- Clamps two flat links to the ends of a spacer sleeve in a prosthetic finger, so that they slip under a knock instead of breaking.
- Datum: middle of the sleeve, on its axis.
- Sleeve: bore 2.04 mm, ends at ±5.2 mm.
- Links: 0.6 mm thick, one on each end, with slots 2.2 mm wide.
- On one side a conical washer, 5 mm outside and 2.2 mm bore, takes up 0.53 mm when fitted. On the other is an M2 thin nut, 4 mm across flats and 1 mm high.
- The finger housing's inside faces stand at ±7.4 mm and move past the ends.
- Clamp force: 200 N, set at assembly by turning against the nut.
- The hinge is open to sweat and dust.
- 800 a year.

A stock M2 cap screw has a head 2 mm high. Seated on the washer at 6.33 mm it would reach 8.33 mm and hit the housing at 7.4 mm. So I turn a special screw with a flat head, from 303 stainless, which cuts well, though salt sweat can pit it in time.

- The head is 4 mm across and 0.9 mm high. It ends at 7.23 mm, 0.17 mm inside the housing face.
- A slot 1 mm wide and 0.5 mm deep holds it while the nut is set.
- The shank is 2 mm and runs through sleeve and links. Its M2 end stops at 7.1 mm, 0.3 mm past the nut, with a lead-in for the thread.
- At the thread's 2.07 mm² the 200 N gives 97 MPa, which 303 bears.

The end is threaded first, while the bar is still stiff.

The part in FreeCAD (millimetres):

```python
"""Link pin. Clamps both links on the ends of their sleeve, with the 200 N of a conical washer."""

import FreeCAD as App
import Part
from FreeCAD import Vector

LEAD_IN = 0.3
PIN_SLOT = (1, 0.5)
LINK_T = 0.6
LINK_IN = 5.2
LINK_PIN_D = 2
CONE_WASHER, LINK_NUT = (5, 2.2, 0.4, 0.13), (4, 1)  # outside, bore, thickness, cone as fitted; across flats, height

LINK_OUT = LINK_IN + LINK_T
HEAD_SEAT, LINK_HEAD = LINK_OUT + sum(CONE_WASHER[2:]), (4, 0.9)
LINK_PIN_END = LINK_OUT + LINK_NUT[1] + LEAD_IN

head = Part.makeCylinder(LINK_HEAD[0] / 2, LINK_HEAD[1], Vector(0, 0, -HEAD_SEAT - LINK_HEAD[1]))
shank = Part.makeCylinder(LINK_PIN_D / 2, HEAD_SEAT + LINK_PIN_END - LEAD_IN, Vector(0, 0, -HEAD_SEAT))
tip = Part.makeCone(LINK_PIN_D / 2, LINK_PIN_D / 2 - LEAD_IN, LEAD_IN, Vector(0, 0, LINK_PIN_END - LEAD_IN))
piece = head.multiFuse([shank, tip]).removeSplitter()

slot = Part.makeBox(10, PIN_SLOT[0], PIN_SLOT[1], Vector(-5, -PIN_SLOT[0] / 2, -HEAD_SEAT - LINK_HEAD[1]))
piece = piece.cut(slot)

result = piece
Part.show(result)
```
